- Hinge pin for a robotic thumb; the same pin serves three places in it.
- The thumb's segments are split in two halves, with outer faces 20.8 mm apart. The pin crosses both halves through 3.0 mm holes.
- Hardest place, from the centre plane: bushes of 3.0 mm bore between 3.8 and 6.8 mm on each side, then the segment's walls from 6.9 to 10.4 mm.
- Load there: 1.5 kN, shared by both sides.
- It must stay in by itself and keep the halves from spreading, yet come out for service.
- A rubber sleeve beside it stands 1.1 mm proud of the outer faces; nothing may stand higher.
- 2,400 a year, dry and indoors.

Each side carries 750 N from bush to wall over 3.35 mm, which is 2.5 N m or about 980 MPa in a 3 mm pin. That calls for a hard steel: stainless 420, turned, hardened to 50 HRC and ground to 2.97 mm, so that it slides through the 3.0 mm holes.

A pressed pin would not stop the halves from spreading and would be hard to drive out. This one has a head at one end and an M1.6 thread, tapped 4.6 mm deep, in the other. A flat-headed screw there closes the joint; threadlocker keeps it from working loose as the thumb moves, and still lets it out for service. The shank is exactly as long as the segment is wide, 20.8 mm.

The head is a hexagon, 4 mm across flats, so a spanner can hold it while the screw is tightened. At 0.9 mm high it stays below the sleeve.

The part in build123d (millimetres):

```python
"""Thumb pin, along z: its head stands on the segment's outer face at z = 0, and the centre plane is at z = -10.4."""

import math
from build123d import *

RUN = 0.03  # play of a pin or rod in its bore
THUMB_W = 20.8
THUMB_PIN_D, THUMB_PIN_AF, THUMB_PIN_HEAD, THUMB_PIN_THREAD, THUMB_PIN_TAPPED = 3, 4, 0.9, 1.6, 4.6


def rounded(corners, grow=0):
    """A face through corners (a, b) or (a, b, radius), anticlockwise, moved outward by grow."""
    points, ends, edges = [Vector(c[:2]) for c in corners], [], []
    for k, corner in enumerate(corners):
        come, go = (points[k] - points[k - 1]).normalized(), (points[(k + 1) % len(points)] - points[k]).normalized()
        bend = math.atan2(come.cross(go).Z, come.dot(go))
        tip = points[k] + (come + go).normalized().cross(Vector(0, 0, 1)) * grow / math.cos(bend / 2)
        leg = (corner[2] + grow * math.copysign(1, bend)) * abs(math.tan(bend / 2)) if len(corner) > 2 else 0
        ends.append((tip - come * leg, tip + go * leg, come))
    for k, (start, end, come) in enumerate(ends):
        edges.append(Edge.make_line(ends[k - 1][1], start))
        if start != end:
            edges.append(Edge.make_tangent_arc(start, come, end))
    return Face(Wire(edges))


def lathe(profile):
    """A solid of revolution about z from an anticlockwise half section (r, z)."""
    return Solid.revolve(Plane.XZ * rounded(profile), 360, Axis.Z)


r = (THUMB_PIN_D - RUN) / 2
with BuildPart() as pin:
    with BuildSketch():
        RegularPolygon(THUMB_PIN_AF / 2, 6, major_radius=False)
    extrude(amount=THUMB_PIN_HEAD)
    add(lathe([(0, -THUMB_W), (r - 0.15, -THUMB_W), (r, 0.15 - THUMB_W), (r, 0), (0, 0)]))
    with Locations(Pos(0, 0, -THUMB_W) * Rot(180, 0, 0)):
        Hole(THUMB_PIN_THREAD / 2, depth=THUMB_PIN_TAPPED)

result = pin.part
```
